- One shaft drives and guides the bar that moves twelve pistons in a pipette. The end pistons sit 49.5 mm either side of it, in 4 mm bores.
- At 20 µL, each channel may err by 0.6 µL.
- Heights count from the shaft's lower end at the 20 µL setting. From there it moves 14.8 mm up and 5.1 mm down.
- The plastic bar is moulded round the shaft up to 6.5 mm.
- Two brass bearings with 4 mm bores span 22.8 to 65.5 mm, outer face to outer face.
- A clip for a 3.2 mm groove, 0.6 mm thick, sits on a spring seat at 46.7 mm and takes 6.5 N upward.
- The plunger's flat underside presses down at 90.3 mm with about 8 N; a separate stop takes harder pushes.
- The upper end enters a 4.3 mm sleeve blind when the pipette is assembled.
- Steam at 121 °C.
- 5,000 a year.

Squareness of the bar decides this part. With 0.01 mm of play over 42.7 mm, an end piston shifts 0.01 / 42.7 × 49.5 = 0.012 mm, or 0.15 µL in a 4 mm bore. With 0.024 mm it would be 0.35 µL each way, and 0.7 µL from one tilt to the other, more than the 0.6 µL allowed.

The usual sliding fit H7/g6 lets the play reach just that 0.024 mm, so it won't do here. The shaft is turned from stainless 303, which stands the steam, then ground centreless to 3.990 to 3.994 mm, and both bearings must be reamed to 4.000 to 4.008 mm. That keeps the play between 0.006 and 0.018 mm, and the error from one tilt to the other within 0.52 µL.

- **Lower end:** 3.5 mm across over 6.5 mm, and knurled for the moulded bar. The step rests on the bar, so the plunger's push doesn't depend on the knurl alone.
- **Groove:** 3.2 mm across and 0.7 mm wide, with its upper edge at 47.3 mm. It stays between the bearings over the whole travel, so neither clip nor groove edge runs into a bore.
- **Upper end:** a cone to a 2 mm flat finds the 4.3 mm sleeve, and the flat takes the push near the axis.

CAD program (OpenSCAD, mm):

```openscad
// Guide shaft.

$fn = 96;

LEAD = 0.8;
OVERRUN = 0.5;
GRIP_Z = 119.5;
BAY_H = 43.3;
THREAD_L = 22.9;
NUT_NOSE_L = 4.7;
STOP_T = 1.2;
SCREW_H = BAY_H + NUT_NOSE_L + OVERRUN * LEAD;
STOP_H = SCREW_H - THREAD_L;
SHAFT_CLIP = [3.2, 7, 0.6];
CLIP_GROOVE_W = 0.7;
// drawn with 0.01 mm of play in the 4 mm bearings; H7/g6 would be too loose
SHAFT_D = 4;
SHAFT_PLAY = 0.01;
SHAFT_END_D = 3.5;
SHAFT_TIP_D = 2;
SPRING_SEAT_Z = 99.2;
SPRING_SEAT_T = 1;
BAR_Z = 48;
BAR_BOSS_H = 12;
BAR_SOCKET = 6.5;
SHAFT_Z = BAR_Z + BAR_BOSS_H - BAR_SOCKET;
SHAFT_L = GRIP_Z + STOP_H - STOP_T - SHAFT_Z;
SHAFT_GROOVE = SPRING_SEAT_Z + SPRING_SEAT_T + SHAFT_CLIP[2] - SHAFT_Z;

// A solid about Z from its half section (radius, height).
module revolved(points) {
    rotate_extrude()
        polygon(points);
}

r = (SHAFT_D - SHAFT_PLAY) / 2;
end = SHAFT_END_D / 2;
root = SHAFT_CLIP[0] / 2;
low = SHAFT_GROOVE - CLIP_GROOVE_W;

revolved([
    [0, 0],
    [end - 0.3, 0],
    [end, 0.3],
    [end, BAR_SOCKET],
    [r, BAR_SOCKET],
    [r, low],
    [root, low],
    [root, SHAFT_GROOVE],
    [r, SHAFT_GROOVE],
    [r, SHAFT_L - SHAFT_TIP_D],
    [SHAFT_TIP_D / 2, SHAFT_L],
    [0, SHAFT_L]
]);
```
